A child's forearm lies under the arched shell of a prosthetic hand, and the hard crown of that arch needs a cushion. Take the crown's top at the front edge as datum. The crown is a round vault of 26 mm radius, reaching 38° to each side; beyond that the walls curve down to the sides, and strap slots open in them, which must stay free. The vault is about 59 mm long and has no steps. The forearm's back lies at least 3 mm below the crown.

Bending the wrist presses arm and shell together with about 40 N (2 N m over some 50 mm). The cushion is worn against skin or a sleeve, gets sweaty, and should be easy for a volunteer to renew. We fit 40 a year.

The cushion only has to spread a modest load, so soft sheet is enough: 3 mm self-adhesive closed-cell foam, which doesn't soak up sweat, cut flat and pressed into the vault. It needs no mould, and a new one can be cut for any scale of hand.

It covers the round crown and stops where that ends, 38° to each side. On a 26 mm radius that is 34.5 mm of width, and the strap slots below stay open. The length is 54.5 mm, which leaves a few millimetres of the vault bare in all, so the edges don't hang out and peel.

Over that area, about 1,900 mm², 40 N is 0.02 MPa. That would press soft open-cell foam nearly flat, but closed-cell polyethylene foam of about 30 kg/m³ gives by less than a quarter of its thickness. The foam's 3 mm fits into the room above the arm. It has plain square edges and no holes.

CAD program (CadQuery, mm):

```python
"""Gauntlet pad, as it lies in the vault.

The origin is the top of the pad's front edge, 0.6 mm behind the vault's; Y runs toward the elbow, Z up.
ARM_PAD_Y gives the pad's two ends, measured from the hand's knuckles: only their difference counts here.
"""

import math

import cadquery as cq

VAULT_R = 26
VAULT_ARC = 38
FOAM_T = 3
ARM_PAD_Y = (79, 133.5)
radius = VAULT_R
arc = VAULT_ARC
length = ARM_PAD_Y[1] - ARM_PAD_Y[0]
inner = radius - FOAM_T
s = math.sin(math.radians(arc))
c = math.cos(math.radians(arc))

result = (
    cq.Workplane("XZ")
    .moveTo(radius * s, radius * c - radius)
    .threePointArc((0, 0), (-radius * s, radius * c - radius))
    .lineTo(-inner * s, inner * c - radius)
    .threePointArc((0, -FOAM_T), (inner * s, inner * c - radius))
    .close()
    .extrude(-length)
)
```
